This wall crosses a driverless forklift's chassis between the mast and the battery bay. Heights are from the floor, y from the centreline.

The side plates' inner faces are at y ±580. Two 10 mm plates, centred on y ±465, meet your front face; the mast pulls each forward with 7 kN at about 1,300. Behind you, the floor plate lies at 160 to 180, a deck at 390 to 415 and a shelf at 1,210 to 1,222. The roof's underside is at 1,662. Four of its M6 screws, at y ±180 and ±520, reach 8 below that.

Four rubber buffers for the 400 kg battery sit on your rear face at y ±520, heights 500 and 795, on M10 studs 14 long. An emergency stop pushes them with 640 N in all. Cables pass through a push-in liner, 128 wide and 78 high with R24 corners, centred at 1,420. Fitters reach round the edges. Indoors, sometimes damp. 100 a year.

The wall has to tie the chassis together and also hold buffers, roof and cables, so one flat plate does it all: S355, laser-cut, 1,160 × 1,502, welded in and painted with the chassis.

The mast's pull sets the stress. Each 7 kN acts 115 from a side plate. If 400 mm of the height carries it, the stress is 7,000 × 115 / (400 × 15² / 6) = 54 N/mm², low for S355 at 15 thick.

The same 15 mm suits the screws. The M10 buffer studs, 14 long, end inside the plate, so it is tapped and needs no nuts. The roof's M6 screws go into the top edge, with 4.5 of steel on each side of the thread; those holes are 16 deep.

The liner's opening is cut to its size, with the R24 corners. Outline and opening get a 0.3 chamfer by hand, because people reach past them and paint is thin on a sharp edge.

CAD program (build123d, mm):

```python
"""Front bulkhead."""

import math
from functools import cache
from build123d import *

DOWN = Vector(0, 0, -1)
SIDES = (-1, 1)  # left, right
CUT = Mode.SUBTRACT


def grid(us, vs):
    return [(u, v) for u in us for v in vs]


def both(*values):
    return [s * v for s in SIDES for v in values]


HALF = 600
TOP = 1670
SKIRT_Z = 160
SIDE_T = 20
INSIDE = HALF - SIDE_T
BAY_FRONT = 478
BAY_REAR = 846
FRONT_WALL_T = 15
REAR_WALL_T = 20
ROOF_T = 8
ROOF_Z = TOP - ROOF_T
EDGE_BREAK, HAND_HOLE = 0.3, 65  # cut edges that a hand meets are chamfered before coating: outlines, windows and holes over this size
WAY_Y = 64
WAY_H = 78
WAY_R = 24
HIGH_WAY_Z = 1420
ROOF_SCREWS = grid((BAY_FRONT - FRONT_WALL_T / 2, BAY_REAR + REAR_WALL_T / 2), both(180, 520))
BUFFER_Y = 520
BUFFER_Z = (500, 795)
BUFFER_AT = grid(both(BUFFER_Y), BUFFER_Z)


def outline(corners, mode=Mode.ADD):
    """A closed outline in the open sketch; a corner (u, v, r) is rounded."""
    points, steps = [Vector(c[0], c[1]) for c in corners], []
    for k, c in enumerate(corners):
        here, back, on = points[k], (points[k - 1] - points[k]).normalized(), (points[(k + 1) % len(points)] - points[k]).normalized()
        if len(c) > 2 and c[2]:
            half = math.radians(back.get_angle(on)) / 2
            leg = c[2] / math.tan(half)
            steps.append([here + back * leg, here + (back + on).normalized() * (c[2] / math.sin(half) - c[2]), here + on * leg])
        else:
            steps.append([here])
    edges = [Edge.make_three_point_arc(*s) for s in steps if len(s) > 1]
    edges += [Edge.make_line(a[-1], b[0]) for a, b in zip(steps, steps[1:] + steps[:1]) if (a[-1] - b[0]).length > 1e-6]
    add(Face(Wire.combine(edges)[0]), mode=mode)


def rect(u0, u1, v0, v1, r=0, mode=Mode.ADD):
    outline([(u0, v0, r), (u1, v0, r), (u1, v1, r), (u0, v1, r)], mode)


def discs(d, centres, mode=Mode.ADD):
    with Locations(*centres):
        Circle(d / 2, mode=mode)


def holes(d, centres):
    discs(d, centres, CUT)


def rods(d, length, way, starts, mode=Mode.ADD):
    add([Solid.make_cylinder(d / 2, length, Plane(Vector(p), z_dir=way)) for p in starts], mode=mode)


def drill(d, depth, way, starts):
    rods(d, depth, way, starts, CUT)


def break_edges(sheet, thickness, holes_over=HAND_HOLE):
    """Chamfers both faces of the open part, a cut sheet, along its outline and its windows. Not dressed, a piece is as the laser leaves it."""
    broad = sheet.faces().filter_by(lambda face: 2 * face.area > thickness * sum(edge.length for edge in face.edges()))
    skins = broad or sheet.faces().sort_by(SortBy.AREA)[-2:]
    rims = [edge for face in skins for edge in face.edges()]
    chamfer([edge for edge in rims if rims.count(edge) == 1 and not (edge.is_closed and 2 * edge.radius <= holes_over)], EDGE_BREAK)


def cable_way(z):
    rect(-WAY_Y, WAY_Y, z - WAY_H / 2, z + WAY_H / 2, WAY_R, CUT)


@cache
def make_front_bulkhead(dressed=True):
    with BuildPart() as wall:
        with BuildSketch(Plane.YZ):
            rect(-INSIDE, INSIDE, SKIRT_Z, ROOF_Z)
            cable_way(HIGH_WAY_Z)
            holes(10, BUFFER_AT)
        extrude(amount=FRONT_WALL_T / 2, both=True)
        drill(6, 16, DOWN, [(0, y, ROOF_Z) for _, y in ROOF_SCREWS[:4]])
        if dressed:
            break_edges(wall, FRONT_WALL_T)
    return wall.part


result = make_front_bulkhead()
```
